Job: hold a small gearmotor in line with the lift screw above it.

The motor hangs shaft up, and its axis is the datum. Its gear head is 36 mm across, with a centring spigot 20 mm across and 2 mm high, and four M3 threads, 8 mm deep, on a 28 mm circle, at 0, 90, 180 and 270°. Four hexagonal pillars come down from the screw's bearing housing, with M4 threads in their lower ends at ±18, ±18 mm. A 20 mm beam coupling begins 12 mm above the motor's face.

The motor weighs 475 g and reacts with up to 0.43 N·m. It sits in a closed body, dry but humid. One per robot, 200 robots a year.

Alignment matters more than strength here, so the plate centres the motor by its spigot, in a 20.3 mm hole, and not by its M3 screws. That leaves the motor 0.15 mm to either side, but the plate itself can shift 0.25 mm on its M4 screws, in 4.5 mm holes. Together that is up to 0.4 mm off the lift screw's axis, and a beam coupling of this size takes only about 0.1 to 0.2 mm. So the M4 screws are left just loose until the coupling is fixed to both shafts and has been turned slowly a few times, which draws the motor into line; only then are they tightened. At 3 mm it is thicker than the spigot is high, so the spigot ends below its top, and an M3 × 8 screw still reaches 5 mm into the gear head. The coupling begins 9 mm above the plate, clear of the screw heads.

The load is small: 0.43 N·m on four screws at 14 mm radius is 8 N each. Bare 5052 aluminium, laser-cut and tumbled, carries that and stands the humidity.

The outline is 50 mm square with 6 mm corners, which leaves 7 mm from the centre of each M4 hole to the edge. Those holes lie 25.5 mm from the axis, so the screw heads pass the 36 mm gear head and the plate can be taken off with the motor on it.

The part in CadQuery (millimetres):

```python
"""Motor plate."""

import cadquery as cq

PLATE_T = 3
BLOCK_W = 48
BLOCK_HOLES = 18
MOTOR_PCD = 28
CLEAR = {3: 3.4, 4: 4.5, 5: 5.5, 6: 6.6, 8: 9, 12: 12.5}


plate = (
    cq.Workplane("XY")
    .rect(BLOCK_W + 2, BLOCK_W + 2)
    .extrude(PLATE_T)
    .edges("|Z")
    .fillet(6)
)
plate = plate.cut(cq.Workplane("XY").circle(20.3 / 2).extrude(PLATE_T))
plate = plate.cut(
    cq.Workplane("XY")
    .polarArray(MOTOR_PCD / 2, 0, 360, 4)
    .circle(CLEAR[3] / 2)
    .extrude(PLATE_T)
)
plate = plate.cut(
    cq.Workplane("XY")
    .rarray(2 * BLOCK_HOLES, 2 * BLOCK_HOLES, 2, 2)
    .circle(CLEAR[4] / 2)
    .extrude(PLATE_T)
)

result = plate
```
